Cables cross above each driven wheel inside a delivery robot's base. If one sags, the tyre must not catch it. Design a guard for one wheel; two go into every robot, 400 a year.

Use the point on the floor below the axle as origin, x across the wheel and y along its travel. The tyre is 140 mm in diameter and 45 mm wide. Its axle, normally 70 high, can rise 16 mm and moves about 4 mm forward as it does. The wheel comes up through a cut-out in the base plate that ends at y = ±82. The plate's top is at z = 88, with M4 threads at (0, ±97). The brake's release cable, 4 mm thick, runs rearward past the wheel's inboard side, its middle 26.5 mm from the wheel's.

The robot's middle is 185 mm inboard; the outer skirt can come in to a radius of 237 mm from it. The load is only the weight of cables and a careless hand during service.

The guard only has to hold light cables off a moving tyre, so a simple bridge over the wheel is enough. I laser cut 2 mm 5052-H32 aluminium and bend it into a hat shape. Tumbling takes the sharp edges off for the cables' sake.

A fully raised tyre reaches z = 156. The bridge's underside is at 161, which leaves 5 mm. Its legs stand at y = ±84, just outside the cut-out, and clear the tyre even when it moves forward.

The strip is 46 mm wide and so covers the full 45 mm tyre. Feet turned outward to y = ±104 take one M4 screw each, reached from above. Their outer corners lie about 233 mm from the robot's middle, inside the skirt's 237 mm. The ends stay open, as the cables that could sag onto the tyre pass over the top. Of those beside the wheel, the brake's release cable comes nearest; it passes the guard's inboard edge with 1.5 mm to spare, so a side wall there would foul it.

The part in FreeCAD (millimetres):

```python
"""Wheel guard."""

import FreeCAD as App
import Part
from FreeCAD import Vector
import math

SHEET = 2
BASE_Z = 82
BASE_T = 6
BASE_TOP = BASE_Z + BASE_T
GUARD_X, GUARD_Y, GUARD_Z, GUARD_FOOT = 23, 84, 161, 20
CLEAR = {3: 3.4, 4: 4.5, 5: 5.5, 6: 6.6}  # ISO 273 medium


def outline(corners, x):
    """A polygon of (y, z, corner radius) in the plane at x, with square corners and a sharp last one."""
    points = [Vector(x, y, z) for y, z, _ in corners]
    edges = []
    last = points[-1]
    for i, p in enumerate(points):
        r = corners[i][2]
        if r:
            a = (points[i - 1] - p).normalize()
            b = (points[(i + 1) % len(points)] - p).normalize()
            start, end = p + a * r, p + b * r
            middle = p + (a + b) * (r * (1 - math.sqrt(0.5)))
            edges.append(Part.LineSegment(last, start).toShape())
            edges.append(Part.Arc(start, middle, end).toShape())
            last = end
        else:
            edges.append(Part.LineSegment(last, p).toShape())
            last = p
    return Part.Face(Part.Wire(edges))


def make_wheel_guard():
    """Keeps the cables off the tyre. z = 0 is the base plate's top, 88 above the floor."""
    y, edge, top = GUARD_Y, GUARD_Y + GUARD_FOOT, GUARD_Z - BASE_TOP
    inner, outer = SHEET, 2 * SHEET  # bend radii
    section = outline([
        (-edge, SHEET, 0),
        (-y - SHEET, SHEET, inner),
        (-y - SHEET, top + SHEET, outer),
        (y + SHEET, top + SHEET, outer),
        (y + SHEET, SHEET, inner),
        (edge, SHEET, 0),
        (edge, 0, 0),
        (y, 0, outer),
        (y, top, inner),
        (-y, top, inner),
        (-y, 0, outer),
        (-edge, 0, 0),
    ], -GUARD_X)
    guard = section.extrude(Vector(2 * GUARD_X, 0, 0))
    bolts = [Vector(0, side * (GUARD_Y + 13), -1) for side in (-1, 1)]
    return guard.cut([Part.makeCylinder(CLEAR[4] / 2, SHEET + 2, p) for p in bolts])


result = make_wheel_guard()
Part.show(result)
```
